Please design the case of a rechargeable lithium cell. It is also the negative pole, wet inside with lithium electrolyte, and carries 3 A. Heights are from its underside.

- Contents: a stack 56.0 mm tall and 17.2 across, whose top must stay below 56.7 and be held down.
- Lid: three discs, 15.8 across and 0.9 thick together, with their underside at 58.45. A plastic gasket 0.7 thick wraps their edge and must be squeezed to 0.5 above and below. Its 13.3 mm boss hangs 1.5 below the discs.
- The closed top is at 60.15 and carries a flat ring. The lid's middle must stay open to 13.5 mm.
- Outside diameter: at most 18.1.
- Nickel strips are spot-welded to the floor, inside and outside.

Gas reaches 2.2 MPa once, in a fault. We need 5 million a year.

Steel suits the negative pole, where aluminium would alloy with lithium, and it takes spot welds. I draw a cup from 0.5 mm DC01 in four stages, nickel-plate it and iron the wall to 0.25. That gives a 17.5 bore in an 18.0 can, 0.15 a side round the contents. At 2.2 MPa the wall sees 2.2 x 8.75 / 0.25 = 77 MPa.

The floor keeps its 0.5 mm for welding and stiffness, which puts the stack's top at 56.5. It will still bow at 2.2 MPa, by an estimated 0.4 mm, to be tested.

Once the contents are in, a groove 1.9 deep is rolled just above them. It holds the stack down, gives the gasket a shelf, and leaves a 13.6 throat for the 13.3 boss. The mouth, 0.3 thick, is then crimped to a 14 mm opening. It overlaps the discs by 0.9 to hold 2.2 x 196 mm² = 431 N, and its edge curls 0.15 down into the gasket.

CAD program (FreeCAD, mm):

```python
"""Can. As closed: the groove holds the roll down, and the rim is crimped on the gasket."""

import math

import FreeCAD as App
import Part
from FreeCAD import Vector

LENGTH, CAN_R = 65, 9  # cell 18650: 18.0 to 18.6 over the sleeve, 65 over the poles
STEEL = 0.25
DISC = 0.3
PAPER = 0.15
PET = 0.2
STRIP_T = 0.1
PLAY = 0.15  # a side, round a disc in its pocket; the gasket's wall has half inside and half outside
FILM = 0.1
BUTTON_H = 1.5
BOARD_T = 0.8
PARTS_ROOM = 1.5
FLOOR_T, MOUTH_T, FLOOR_BEND = 0.5, 0.3, 0.35  # the floor keeps the stock's thickness, the wall is ironed
RIM_BEND, GROOVE_BEND, GROOVE_DEPTH = 0.6, 0.4, 1.9
RIM_BORE, CURL_W, CURL_DROP = 14, 0.5, 0.15  # the rim's edge is curled down into the gasket
SQUEEZED_T = 0.5
ROLL_H = 55.5
Z_BASE_PAD = FILM + STEEL
Z_CAN = Z_BASE_PAD + 2 * PAPER
Z_FLOOR = Z_CAN + FLOOR_T
Z_ROLL = Z_FLOOR + STRIP_T + PET
Z_TAB = Z_ROLL + ROLL_H + PET
Z_GROOVE = Z_TAB + PLAY / 2
Z_WASHER = LENGTH - BUTTON_H
Z_BUTTON = Z_WASHER - STEEL
Z_BOARD = Z_BUTTON - BOARD_T
Z_HOLDER = Z_BOARD - PARTS_ROOM
Z_RIM = Z_HOLDER - PAPER
Z_CAP = Z_RIM - MOUTH_T - SQUEEZED_T - DISC
Z_VENT = Z_CAP - 2 * DISC
Z_SHELF = Z_VENT - SQUEEZED_T
BORE_R = CAN_R - STEEL


def rounded_face(corners):
    """Face inside a closed outline of (point, radius) corners; radius 0 is sharp."""
    points = [point for point, radius in corners]
    turns = []
    for i, (point, radius) in enumerate(corners):
        if radius == 0:
            turns.append((point, point, point))
            continue
        back = (points[i - 1] - point).normalize()
        ahead = (points[(i + 1) % len(points)] - point).normalize()
        half = back.getAngle(ahead) / 2
        inward = (back + ahead).normalize()
        start = point + back * (radius / math.tan(half))
        middle = point + inward * (radius / math.sin(half) - radius)
        end = point + ahead * (radius / math.tan(half))
        turns.append((start, middle, end))
    edges = []
    for i, (start, middle, end) in enumerate(turns):
        if corners[i][1] > 0:
            edges.append(Part.Arc(start, middle, end).toShape())
        edges.append(Part.makeLine(end, turns[(i + 1) % len(turns)][0]))
    return Part.Face(Part.Wire(edges))


def sheet_section(line, thickness, bends):
    """Section of a formed sheet about its middle line."""
    points = [Vector(x, 0, z) for x, z in line]
    runs = [(b - a).normalize() for a, b in zip(points, points[1:])]
    normals = [Vector(-run.z, 0, run.x) for run in runs]
    sides = []
    for shift in (thickness / 2, -thickness / 2):
        side = [(points[0] + normals[0] * shift, 0)]
        for point, m, n, bend in zip(points[1:], normals, normals[1:], bends):
            corner = point + (m + n) * (shift / (1 + m.dot(n)))
            turns_left = m.x * n.z - m.z * n.x > 0
            side.append((corner, bend - shift if turns_left else bend + shift))
        side.append((points[-1] + normals[-1] * shift, 0))
        sides.append(side)
    return rounded_face(sides[0] + sides[1][::-1])


def drawn(line, thickness, bends):
    """A round shell of sheet."""
    return sheet_section(line, thickness, bends).revolve(Vector(0, 0, 0), Vector(0, 0, 1), 360)


def can_mouth():
    """Groove and crimped rim, with z = 0 at the groove's underside."""
    mid = MOUTH_T / 2
    wall, neck, edge = CAN_R - mid, CAN_R - GROOVE_DEPTH - mid, RIM_BORE / 2
    shelf, top = Z_SHELF - Z_GROOVE - mid, Z_RIM - Z_GROOVE - mid
    line = [(wall, -GROOVE_BEND), (wall, mid), (neck, mid), (neck, shelf), (wall, shelf), (wall, top), (edge + CURL_W, top), (edge, top - CURL_DROP)]
    return drawn(line, MOUTH_T, 4 * [GROOVE_BEND] + 2 * [RIM_BEND])


height = Z_GROOVE - Z_CAN - GROOVE_BEND
section = rounded_face([
    (Vector(0, 0, 0), 0),
    (Vector(CAN_R, 0, 0), FLOOR_BEND + FLOOR_T),
    (Vector(CAN_R, 0, height), 0),
    (Vector(BORE_R, 0, height), 0),
    (Vector(BORE_R, 0, FLOOR_T), FLOOR_BEND),
    (Vector(0, 0, FLOOR_T), 0),
])
can = section.revolve(Vector(0, 0, 0), Vector(0, 0, 1), 360)
can = can.fuse(can_mouth().translated(Vector(0, 0, Z_GROOVE - Z_CAN))).removeSplitter()

result = can
Part.show(result)
```
